Eight solenoid valves stand on a manifold on a subsea manipulator. They need a cover that keeps them in oil, held 0.35 bar above the surrounding sea. Datum: the middle of the manifold's face, z away from it.

- Manifold face: 110 mm (x) by 215 mm (y), with six M5 threads at x = ±47, y = 0 and ±99.
- A flat gasket, 1.6 mm thick when squeezed, lies between. It follows the face's edge and is 14 mm wide.
- Valve heads: 34 mm across and 56 mm high, at x = ±22, y = ±22 and ±66. Their leads need 10 mm above them.
- Two 5/8-18 connectors with 12 mm stems and 24 mm sleeves, and one G 1/8 oil fitting, must leave on the side toward −x.
- The cover must come off for valve changes.
- Sea water outside. Quantity: one a year.

Because the oil balances the sea, only 0.35 bar acts on the cover: about 540 N in all, or 90 N a screw. Sealing and threads set the walls, not depth.

They are 14 mm thick, which matches the gasket and gives the 12 mm connector stems full thread without reaching inside. The cavity is 82 mm wide, so the valve heads clear it by 2 mm a side. The cover is 80 mm high with a 6 mm roof, which leaves nearly 20 mm over the valves for the leads. The connectors sit 62 mm up the wall, so their leads come in above the heads.

Six M5 screws pass down through the walls. Their heads are sunk 20 mm, so 70 mm screws reach the manifold. For one cover a year it is hollowed from a block of 6061-T6 and anodised. A welded box would need thick pads for the same threads. Inner corners have a 12 mm radius for the cutter.

The model, in build123d:

```python
"""Valve cover. z = 0 is its open face, which lies on the gasket, 1.6 mm above the manifold's face."""

from build123d import *

BULKHEAD = 15.875  # 5/8-18 UNF, subsea bulkhead connectors
PORT = 9.73
CLEAR = {3: 3.4, 4: 4.5, 5: 5.5, 6: 6.6, 8: 9, 10: 11, 12: 13.5, 16: 17.5, 20: 22}
HEAD = {3: 5.5, 4: 7, 5: 8.5, 6: 10, 8: 13, 10: 16, 12: 18, 16: 24}  # ISO 4762
BOLT_SPREAD = 30
VALVE_W = 110
VALVE_H = 215
VALVE_COVER_H = 80
VALVE_COVER_ROOF = 6
VALVE_COVER_EDGE = 3
VALVE_SCREW_GRIP = 60
VALVE_COVER_SCREWS = [(i * 47, j * 99) for i in (-1, 1) for j in (-1, 0, 1)]
UP = (0, 0, 1)
AFT = (0, 1, 0)
PORTWARD = (1, 0, 0)
STARBOARD = (-1, 0, 0)
UNDER = (Align.CENTER, Align.CENTER, Align.MAX)


def at(x=0, y=0, z=0, way=UP, across=None):
    """A place whose z axis points along way, and whose x axis along across."""
    return Plane((x, y, z), x_dir=across or (AFT if abs(way[0]) > 0.9 else PORTWARD), z_dir=way).location


def bore(d, depth, places):
    """Plain holes, down the z axis of each place."""
    with Locations(*places):
        Cylinder(d / 2, depth, align=UNDER, mode=Mode.SUBTRACT)


def counterbore(d, sunk, depth, places):
    bore(CLEAR[d], depth, places)
    bore(HEAD[d] + 1, sunk, places)


def face_holes(points, z):
    return [at(x, y, z) for x, y in points]


def pair(middle, spread=BOLT_SPREAD):
    return middle - spread, middle + spread


VALVE_SOCKETS = [at(-VALVE_W / 2, y, 62, STARBOARD) for y in pair(0, 50)]  # in the wall toward -x
COVER_OIL = at(-VALVE_W / 2, -50, 25, STARBOARD)

with BuildPart() as cover:
    with BuildSketch():
        RectangleRounded(VALVE_W, VALVE_H, 8)
    extrude(amount=VALVE_COVER_H)
    chamfer(cover.edges().group_by(Axis.Z)[-1], VALVE_COVER_EDGE)
    with BuildSketch():
        RectangleRounded(VALVE_W - 28, VALVE_H - 28, 12)
    extrude(amount=VALVE_COVER_H - VALVE_COVER_ROOF, mode=Mode.SUBTRACT)
    counterbore(5, VALVE_COVER_H - VALVE_SCREW_GRIP, VALVE_COVER_H, face_holes(VALVE_COVER_SCREWS, VALVE_COVER_H))
    bore(BULKHEAD, 14, VALVE_SOCKETS)
    bore(PORT, 14, [COVER_OIL])

result = cover.part
```
